- 300 a year. Closes a fog basin and carries all that works in or on it.
- Datum: lid centre; x to the side, y to the rear.
- Basin flange: radius 140. Gasket: 115.5 to 124.8 radius. Six M5 screws on a 129 mm radius, the first at the front.
- Fog pipe socket: PP, 84 mm spigot at the centre, to be joined tight; pipe and outlets weigh about 1 kg.
- Atomiser, 1.05 kg: hangs on two M5 screws at x ±80.
- Blower: 57 mm bore at y +84; M4 screws, 4 mm flange, at ±25 mm round it. Its cowl: M4 at x ±46.
- Float valve at (−25, −72): shank 15 mm, flats 12.4 mm, facing front and rear, must not turn. Feed valve above it: M4, 18 mm ahead and behind.
- Cable gland M12 at (62, −64); level switch M8 at (58, 64); junction box M4 at (108, ±31).
- M8 screws of the deck below, with 14 mm heads, and their driver pass at ±92, ±102.
- Disinfectant fog beneath.

A dozen fixings must hold in this plate over chlorine-bearing fog, so metal inserts are unwelcome. I cut it from 10 mm PP. That gives the M4 blower screws 8 mm of thread after their 4 mm flange when they are 12 mm long, and the gland and level switch screw straight in.

PP also lets the fog pipe's socket be welded on. Its spigot enters an 84.4 mm hole through the full thickness, which keeps the pipe upright.

The blower's hole is 55 mm, a little under its bore, and leaves a 14 mm bridge to the centre hole and 4 mm to the gasket. The float valve gets a flatted hole, 15.3 mm with 12.7 mm across, so its arm cannot swing round.

The outline follows the flange at 140 mm radius, with four 16 mm notches for the drivers. Everything is flat: one cut, then drilling and tapping.

The model, in CadQuery:

```python
"""Basin lid."""

import math
import cadquery as cq

CLEAR = {3: 3.4, 4: 4.5, 5: 5.5, 6: 6.6, 8: 9}  # ISO 273 medium
POST_X = 92
POST_Y = 102
BASIN_FLANGE_R = 140
DRIVER_NOTCH = 16  # in lid and flange over each deck screw, so that the deck comes off with the basin on it
LID_T = 10
LID_SCREW_R = 129
SOCKET_SPIGOT = 84
HANGER_X = 80
VALVE = (-25, -72)
VALVE_SHANK = (15, 12.4)
FEED_SCREW_Y = 18
JUNCTION_X = 108
JUNCTION_SCREW_Y = 31
LEVEL_SWITCH = (58, 64)
GLAND = (62, -64)
BLOWER_Y = 84
BLOWER_PITCH = 50
BLOWER_BORE = 57
COWL_SCREW_X = 46


def polar(azimuth, r):
    return (r * math.sin(math.radians(azimuth)), -r * math.cos(math.radians(azimuth)))


def four(x, y, at=(0, 0)):
    return [(at[0] + i * x, at[1] + j * y) for i in (1, -1) for j in (-1, 1)]


def circle_of(count, r):
    return [polar(360 * k / count, r) for k in range(count)]


POSTS = four(POST_X, POST_Y)
LID_SCREWS = circle_of(6, LID_SCREW_R)

HANGERS = [(HANGER_X, 0), (-HANGER_X, 0)]
BLOWER_FIXINGS = four(BLOWER_PITCH / 2, BLOWER_PITCH / 2, (0, BLOWER_Y))
COWL_FIXINGS = [(side * COWL_SCREW_X, BLOWER_Y) for side in (1, -1)]
FEED_FIXINGS = [(VALVE[0], VALVE[1] + side * FEED_SCREW_Y) for side in (1, -1)]
JUNCTION_FIXINGS = [(JUNCTION_X, side * JUNCTION_SCREW_Y) for side in (1, -1)]
LID_TAPS = [(12, 1.5, GLAND), (8, 1.25, LEVEL_SWITCH), *[(4, 0.7, at) for at in BLOWER_FIXINGS + COWL_FIXINGS + FEED_FIXINGS + JUNCTION_FIXINGS]]


def valve_shank(length, play=0):
    flats = cq.Workplane("XY").rect(2 * VALVE_SHANK[0], VALVE_SHANK[1] + 2 * play).extrude(length)
    return cq.Workplane("XY").circle(VALVE_SHANK[0] / 2 + play).extrude(length).intersect(flats)


lid = cq.Workplane("XY").circle(BASIN_FLANGE_R).extrude(LID_T)

for d, places in ((SOCKET_SPIGOT + 0.4, [(0, 0)]), (BLOWER_BORE - 2, [(0, BLOWER_Y)]), (CLEAR[5], LID_SCREWS + HANGERS), *[(size, [at]) for size, _, at in LID_TAPS]):
    lid = lid.pushPoints(places).circle(d / 2).cutBlind(LID_T)

lid = lid.cut(valve_shank(LID_T, 0.15).translate((*VALVE, 0)))

for x, y in POSTS:
    angle = math.atan2(y, x)
    centre = (x + DRIVER_NOTCH / 2 * math.cos(angle), y + DRIVER_NOTCH / 2 * math.sin(angle))
    lid = lid.pushPoints([centre]).slot2D(2 * DRIVER_NOTCH, DRIVER_NOTCH, math.degrees(angle)).cutBlind(LID_T)

result = lid
```
